An electronics rack unit needs a flat face plate that carries its keyboard and hides the screws of the front panel behind it. Positions are (u, v) in mm, right and up from the panel's centre.

- Front panel: 210 x 130, with a 160 x 82 central opening. Hide its screws, in 5.6 mm countersinks at (±86, ±45). Attach through its 3.4 mm holes at (±86, ±28), with no fixing visible in front.
- Stay clear of 8 mm rack screw heads at (±99, ±60.3).
- Circuit board: seven M3 supports at (±73, ±34), (±20, −34) and (36, 34). Its front lies 12 mm behind the plate's front face.
- Through the plate: seven 10 mm keys, u −60 to 60 at 20 pitch, v −21; six 3 mm lamps, u 24, v 29 to −6 at 7 pitch; a 30.6 x 11 socket at (54, 18).
- A 72 x 25 clear window, inserted from behind at (−28, 12).
- A printed film covers the front.
- Alcohol wiping; earth within 0.1 ohm; at most 150 g.
- Quantity: 1,500 yearly.

The plate has to cover the panel screws yet leave the rack screws free. At 184 mm wide it reaches 3.2 mm beyond the hidden countersinks and stops 3 mm short of the rack screw heads.

It is punched from 2 mm aluminium. The net volume is about 40 cm³, so it weighs 40 x 2.7 = 108 g. Steel would weigh about 310 g, twice the limit. A turret punch cuts every opening with no dedicated die, and the plate is powder coated; its resistance to alcohol is to be tested.

Four 3 mm holes take pressed studs that pass back through the panel, and seven 4.2 mm holes take pressed standoffs for the board. Their heads finish flush, so the film lies flat and hides them. The seats are masked from the coating, which lets the studs carry the earth connection. The studs set the plate's width. On a 182 mm plate they would sit 5 mm from the side edges, about 0.6 mm less than makers of M3 flush-head studs ask, and pressing could bulge the edge; 184 mm gives them 6 mm. The film's designer is asked to make the film 184 mm wide too.

Each opening follows the part behind it. Key holes are 11.5 mm, leaving 0.75 mm around a cap, and lamp holes are 4 mm, with 3 mm of metal between them. The 73 x 26 mm display opening leaves 0.5 mm around the clear window, and the 32 x 13.5 mm one passes the socket.

The model, in FreeCAD:

```python
"""Fascia."""

import FreeCAD as App
import Part
from FreeCAD import Vector


def grid(xs, ys):
    return [(x, y) for x in xs for y in ys]


STANDOFF = {3: 4.2, 4: 7.1}
FASCIA = (184, 126)  # leaves 6 mm from the studs to the side edges
PLATE = 2
FASCIA_STUDS = grid((-86, 86), (-28, 28))
PANEL_HOLES = [*grid((-73, 73), (-34, 34)), *grid((-20, 20), (-34,)), (36, 34)]
DISPLAY_AT = (-28, 12)
DISPLAY_WINDOW = (73, 26)
KEYS = [(20 * k, -21) for k in range(-3, 4)]
KEY_HOLE = 11.5
LAMPS, LAMP_HOLE = [(24, 29 - 7 * k) for k in range(6)], 4
RS232_AT, RS232_WINDOW = (54, 18), (32, 13.5)
OVERLAY_HOLES = [(KEY_HOLE, KEYS), (LAMP_HOLE, LAMPS)]
FASCIA_HOLES = [*OVERLAY_HOLES, (3, FASCIA_STUDS), (STANDOFF[3], PANEL_HOLES)]


def pad(sides, z0, z1, at=((0, 0),)):
    """Rectangles, extruded from z0 to z1 over a plane."""
    width, height = sides
    return [
        Part.makeBox(width, height, z1 - z0, Vector(x - width / 2, y - height / 2, z0))
        for x, y in at
    ]


def boss(diameter, z0, z1, at=((0, 0),)):
    """Circles, extruded from z0 to z1 over a plane."""
    return [Part.makeCylinder(diameter / 2, z1 - z0, Vector(x, y, z0)) for x, y in at]


def pierce(shape, holes, z0, z1):
    for diameter, points in holes:
        shape = shape.cut(boss(diameter, z0, z1, points))
    return shape


part = pad(FASCIA, 0, PLATE)[0]
part = part.cut(pad(DISPLAY_WINDOW, 0, PLATE, [DISPLAY_AT]))
part = part.cut(pad(RS232_WINDOW, 0, PLATE, [RS232_AT]))
part = pierce(part, FASCIA_HOLES, 0, PLATE)

result = part
Part.show(result)
```
